A drone's satellite receiver and compass sit on top of its lid and need a weatherproof housing that radio signals pass through.

- Datum: the lid's flat, round seat, 68 mm across, and its centre.
- The receiver stands on the seat: 44 mm across and 8 mm high, with a 25 mm square antenna on it up to 13 mm.
- An O-ring of 2 mm cord lies in the seat, in a groove 2.6 mm wide and 1.6 mm deep on a 63 mm circle. The housing must press it all round.
- Three 3.4 mm holes pass through the 3.5 mm thick seat on a 27.5 mm radius, one toward the tail and the others at 120°. Screws come up from inside the lid.
- Sun, rain and airflow; no load but its own weight.
- 60 a year.

Metal would blind the antenna, so the housing is nylon. At 60 a year it is sintered from powder, which needs no mould and forms the bosses inside in the same step. Paint without metal flake closes the surface.

The wall is 1.6 mm, and the top is domed by 5 mm so that rain runs off. At the rim the wall thickens into a foot from 29.5 to 33.2 mm radius. It covers the whole O-ring groove and squeezes the cord by 0.4 mm, a fifth.

Three bosses, 9 mm high, take M3 heat-set inserts from below, so no screw breaks the outer skin. The bosses reach in to 23.5 mm radius, which leaves 1.5 mm beside the receiver. They merge with the wall, which stiffens the foot where the screws pull.

The model, in CadQuery:

```python
"""Puck."""

import math
import cadquery as cq

INSERT_L = {3: 5, 4: 8}  # heat-set inserts
BOSS_D = 9
PUCK_D = 68
PUCK_H = 22
PUCK_CROWN = 5
PUCK_EDGE = 4
PUCK_WALL = 1.6
PUCK_SCREW_R = 27.5
PUCK_FOOT_R = 29.5
PUCK_FOOT_T = 2


def polar(radius, angles):
    return [(radius * math.cos(math.radians(a)), radius * math.sin(math.radians(a))) for a in angles]


def spaced(count, start=0):
    return [start + 360 / count * k for k in range(count)]


PUCK_SCREWS = polar(PUCK_SCREW_R, spaced(3, 90))


def insert_holes(places, size=3):
    """Holes for heat-set inserts, up from each place."""
    return cq.Workplane("XY").pushPoints(places).circle((size + 1) / 2).extrude(INSERT_L[size] + 2)


def section(wall):
    """Half section of the domed puck, inset by wall."""
    r = PUCK_D / 2 - wall
    side = PUCK_H - wall
    top = side + PUCK_CROWN
    crown_r = (r**2 + PUCK_CROWN**2) / (2 * PUCK_CROWN)
    middle = (r / 2, top - crown_r + math.sqrt(crown_r**2 - (r / 2) ** 2))
    return (
        cq.Sketch()
        .segment((0, top), (0, 0))
        .segment((r, 0))
        .segment((r, side))
        .arc((r, side), middle, (0, top))
        .assemble()
        .vertices(">XY")
        .fillet(PUCK_EDGE - wall)
        .reset()
    )


radius = PUCK_D / 2
outside = section(0).vertices(">X and <Y").chamfer(0.8).reset()
puck = cq.Workplane("XZ").placeSketch(outside).revolve(360, (0, 0, 0), (0, 1, 0))
cavity = cq.Workplane("XZ").placeSketch(section(PUCK_WALL)).revolve(360, (0, 0, 0), (0, 1, 0))

# foot that presses the O-ring
foot = (
    cq.Workplane("XY")
    .circle(radius - PUCK_WALL / 2 - 0.2)
    .circle(PUCK_FOOT_R)
    .extrude(PUCK_FOOT_T)
)

# screw bosses
bosses = (
    cq.Workplane("XY")
    .polarArray(PUCK_SCREW_R + 0.75, 90, 360, len(PUCK_SCREWS))
    .slot2D(BOSS_D + 0.5, BOSS_D - 1)
    .extrude(9)
)

result = puck.cut(cavity).union(foot).union(bosses).cut(insert_holes(PUCK_SCREWS))
```
